A sack-lifting manipulator stands on a low base. This member closes the base at the front, and again at the rear, and holds a removable outrigger at each end.

Positions are from the member's middle:
- Each outrigger is a solid bar, 41.3 mm square with 2 mm corners. It slides in lengthwise from the end, also turned by a quarter.
- A 10 mm locking pin with 55 mm of grip crosses member and bar horizontally at 625 mm.
- The base's side members, 50.8 mm square, meet it at right angles. Their outer faces are at 700 mm.
- At work the outrigger's foot is at 1,000 mm and pushes up with 4.9 kN. About 235 mm of bar stays inside.
- Dusty stores, concrete floors.
- 400 a year.

The member has to be a beam and a socket at once, so I take square tube, 50.8 mm with 4 mm walls, in S235. Its 42.8 mm bore leaves the bar 1.5 mm of play, enough to slide through paint and dust, and needs no machining if the tube is ordered with its inner weld bead removed. An ordinary bead can stand 1 to 2 mm into the bore, and would jam the bar. The tube also matches the height of the side members.

It is sawn to 1,412 mm, which leaves 6 mm beyond each side member's outer face as a land for the weld. Both ends stay open.

The pin holes are 11 mm, drilled through both upright walls at mid-height. There they lie on the neutral axis for the foot's load and cost hardly any strength.

If the tube took the foot's whole moment about the side member, that would be 4.9 kN x 0.325 m = 1.6 kN m. With a section modulus of 10.2 cm³ this gives 156 MPa, against a yield of 235.

The part in FreeCAD (millimetres):

```python
"""Front rail. Each open end is the socket of an outrigger, with a cross hole for its pin"""

import FreeCAD as App
import Part
from FreeCAD import Vector

TUBE, WALL, CORNER = 50.8, 4, 6
TROLLEY_X = 1400
RAIL_NOSE = 6  # the open ends of the front and rear rails leave a land for the side rails' welds
FRONT_RAIL_END = TROLLEY_X / 2 + RAIL_NOSE
LOCK_PIN_X = 625
LOCK_HOLE = 11


def rounded_bar(w, h, r, start, end):
    """Solid bar along x, w wide and h high, with its long edges rounded."""
    bar = Part.makeBox(end - start, w, h, Vector(start, -w / 2, -h / 2))
    return bar.makeFillet(r, [e for e in bar.Edges if e.BoundBox.XLength > (end - start) / 2])


def box_tube(w, h, start, end):
    """Hollow section along x, w wide and h high."""
    outer = rounded_bar(w, h, CORNER, start, end)
    inner = rounded_bar(w - 2 * WALL, h - 2 * WALL, CORNER - WALL, start, end)
    return outer.cut(inner)


rail = box_tube(TUBE, TUBE, -FRONT_RAIL_END, FRONT_RAIL_END)
for x in (-LOCK_PIN_X, LOCK_PIN_X):
    rail = rail.cut(Part.makeCylinder(LOCK_HOLE / 2, TUBE + 2, Vector(x, -TUBE / 2 - 1, 0), Vector(0, 1, 0)))

result = rail
Part.show(result)
```
